Under the nose of a small quadcopter hangs a camera housing in two halves, and this is the upper one, 50,000 a year. Heights count from the plane where the halves meet, y from the aircraft's middle, nose to -Y. The flat belly lies at z = 7.7 mm, with screw points at (±8.5, -26) for 1.7 mm screws and a cable slot of 12 x 3.6 mm at (0, -38.5); skid struts begin at x = ±16.6. A WiFi board, 22 x 20 x 0.8 mm, hangs from the same two screws with its underside at z = 2.7. The lens head, 13 mm wide and 6.3 mm in radius, tilts by hand about y = -48, z = 0, and must stop when level. Its square front reaches y = -56, and the flat top falls by 0.8° on the way, from z = 6.3 to 6.19. Its 3 mm trunnions reach x = ±9.7 and carry O-rings of 1 mm cord at x = ±8.3, which must hold any angle by friction. The lower half's 1.7 mm screws come up at (±9.6, -41) and (±9.6, -12.8).

Splitting the housing through the tilt axis lets the lens head drop into half-round seats, so this half is a plain ABS tray with 1 mm walls, drawn straight out of the mould. It is 27 mm wide, inside the skids, and 47 mm long.

The O-rings lie in seats of 4.65 mm diameter. Between seat and trunnion that leaves 0.825 mm for the 1 mm cord, and the squeeze gives the friction. The trunnions themselves have 0.1 mm of play a side. The head's bay leaves 0.35 mm on each side at the parting plane, and 0.2 mm at the tightest, behind the axis between the blocks that carry the seats. A small rib on its ceiling stops the head when level.

Two hollow posts reach down to z = 3.5 and carry the WiFi board. One long screw on each side passes board, post and roof into the belly, so it holds both. Four bosses take the lower half's screws. The roof lies flat on the belly, and its slot matches the belly's for the leads.

CAD program (FreeCAD, mm):

```python
"""Camera top."""

import math

import FreeCAD as App
import Part
from FreeCAD import Vector

WALL = 1.0
COVE, ROOT = WALL / 2, 0.3  # radii of the inside corners between walls, and at the roots of ribs and bosses
CAM_H = 7.7
CAM_WALL = 1.0
CAM_PLAN = [(9.8, -56), (13.5, -50.5), (13.5, -9)]
CAM_SCREWS, CAM_MOUNT = [(9.6, -41), (9.6, -12.8)], (8.5, -26)
TILT_Y = -48
HEAD_HALF = 6.5
HEAD_R = 6.3
TRUNNION_D, TRUNNION_END, ORING_X, ORING_CORD = 3, 9.7, 8.3, 1
WIFI, WIFI_Z = (22, 20, 0.8), 2.7
LEAD_SLOT, LEAD_SLOT_Y = (12, 3.6), -38.5
PILOT = 0.8  # thread-forming screws: hole over diameter

roof = CAM_H - CAM_WALL


def across_x(points):
    """The points and their images at -x."""
    return [*points, *[(-x, y) for x, y in reversed(points) if x]]


def outline(points, z, inset=0, radius=0):
    """A flat wire through the counterclockwise corners at the height z, drawn in by inset, its corners rounded."""
    corners = [Vector(x, y, z) for x, y in points]
    inward = [Vector(0, 0, 1).cross(b - a).normalize() for a, b in zip(corners, corners[1:] + corners[:1])]
    normals = list(zip(inward[-1:] + inward[:-1], inward))
    corners = [p + (m + n) * (inset / (1 + m.dot(n))) for p, (m, n) in zip(corners, normals)]
    if not radius:
        return Part.makePolygon(corners + corners[:1])
    arcs = []
    for p, (m, n) in zip(corners, normals):
        center = p + (m + n) * (radius / (1 + m.dot(n)))
        middle = (m + n).normalize()
        arcs.append((center - m * radius, center - middle * radius, center - n * radius))
    edges = []
    for arc, following in zip(arcs, arcs[1:] + arcs[:1]):
        edges.append(Part.Arc(*arc).toShape())
        edges.append(Part.LineSegment(arc[2], following[0]).toShape())
    return Part.Wire(edges)


def panel(x0, x1, y0, y1):
    return [(x0, y0), (x1, y0), (x1, y1), (x0, y1)]


def prism(points, z0, z1, taper=0, inset=0, radius=0):
    """The outline at z0, drawn up or down to z1 and narrowing by the taper."""
    narrowing = abs(z1 - z0) * math.tan(math.radians(taper))
    start = outline(points, z0, inset, radius)
    end = outline(points, z1, inset + narrowing, radius - narrowing if radius else 0)
    return Part.makeLoft([start, end], True, True)


def post(x, y, z0, z1, d, taper=0):
    """A round post or hole of diameter d at z0, narrowing toward z1 by the taper."""
    height, base, way = abs(z1 - z0), Vector(x, y, z0), Vector(0, 0, 1 if z1 > z0 else -1)
    if taper:
        return Part.makeCone(d / 2, d / 2 - height * math.tan(math.radians(taper)), height, base, way)
    return Part.makeCylinder(d / 2, height, base, way)


def pilot_hole(x, y, z0, z1, screw):
    """The cored hole in which a screw forms its thread, entered at z0."""
    return post(x, y, z0, z1, PILOT * screw + 0.05, 0.55)


def rod(x0, x1, d):
    """A rod along the tilt axis."""
    return Part.makeCylinder(d / 2, x1 - x0, Vector(x0, TILT_Y, 0), Vector(1, 0, 0))


def coved(room, radius, z):
    """A room with its level corners at the height z rounded."""
    return room.makeFillet(radius, [e for e in room.Edges if e.BoundBox.ZMin > z - 0.01])


def rooted(rib):
    """A rib or boss with a fillet round its root on the inside of the roof."""
    slab = Part.makeBox(400, 400, 100, Vector(-200, -200, roof))
    joined = slab.fuse(rib)
    root = [e for e in joined.Edges if abs(e.CenterOfMass.z - roof) < 0.01 and e.Length < 100]
    return rib.fuse(joined.makeFillet(ROOT, root).cut(slab))


def both(*solids):
    """The solids and their images on the other side of the aircraft."""
    return [s for solid in solids for s in (solid, solid.mirror(Vector(0, 0, 0), Vector(1, 0, 0)))]


def camera_form(inset=0, cove=0):
    """The upper half of the camera's housing; with an inset, its room, and with a cove, its corners rounded."""
    form = prism(across_x(CAM_PLAN), 0, CAM_H - inset, 4, inset, 2.5 - inset)
    return coved(form, cove, CAM_H - inset) if cove else form


def camera_openings():
    """The lens head's bay and the trunnions' seats."""
    gap = HEAD_HALF + 0.35
    seats = both(rod(gap - 1, TRUNNION_END + 1, TRUNNION_D + 0.2),
                 rod(ORING_X - 0.7, ORING_X + 0.7, TRUNNION_D + 1.65 * ORING_CORD))
    return [prism(panel(-gap, gap, -60, TILT_Y), 0, roof, 1), *seats]


def camera_half():
    half = camera_form().cut(camera_form(CAM_WALL, COVE))
    saddle = prism(panel(HEAD_HALF + 0.2, TRUNNION_END + 0.2, TILT_Y - 3.6, CAM_SCREWS[0][1] - 1), CAM_H - 0.5, 0, 0.7)
    half = half.fuse(both(rooted(saddle))).removeSplitter()
    return half.cut(camera_openings())


def slot(length, width, y, z, height):
    """A slot with round ends, lying along x."""
    r, c = width / 2, (length - width) / 2
    wire = Part.Wire([
        Part.LineSegment(Vector(-c, y - r, z), Vector(c, y - r, z)).toShape(),
        Part.Arc(Vector(c, y - r, z), Vector(c + r, y, z), Vector(c, y + r, z)).toShape(),
        Part.LineSegment(Vector(c, y + r, z), Vector(-c, y + r, z)).toShape(),
        Part.Arc(Vector(-c, y + r, z), Vector(-c - r, y, z), Vector(-c, y - r, z)).toShape(),
    ])
    return Part.Face(wire).extrude(Vector(0, 0, height))


top = camera_half()
for x, y in CAM_SCREWS:
    top = top.fuse(both(rooted(post(x, y, roof + 0.5, 0, 3.9, 0.7)))).removeSplitter()
    top = top.cut(both(pilot_hole(x, y, 0, roof - 0.5, 1.7)))
top = top.fuse(both(rooted(post(*CAM_MOUNT, roof + 0.5, WIFI_Z + WIFI[2], 4, 1)))).removeSplitter()  # carry the WiFi board
top = top.cut(both(post(*CAM_MOUNT, 0, CAM_H, 1.9)))
stop_z = HEAD_R - 0.09
top = top.fuse(Part.makeBox(6, 1, roof - stop_z, Vector(-3, TILT_Y - 7, stop_z)))  # stops the head when level
top = top.removeSplitter().cut(slot(*LEAD_SLOT, LEAD_SLOT_Y, roof, CAM_WALL))

result = top.removeSplitter()
Part.show(result)
```
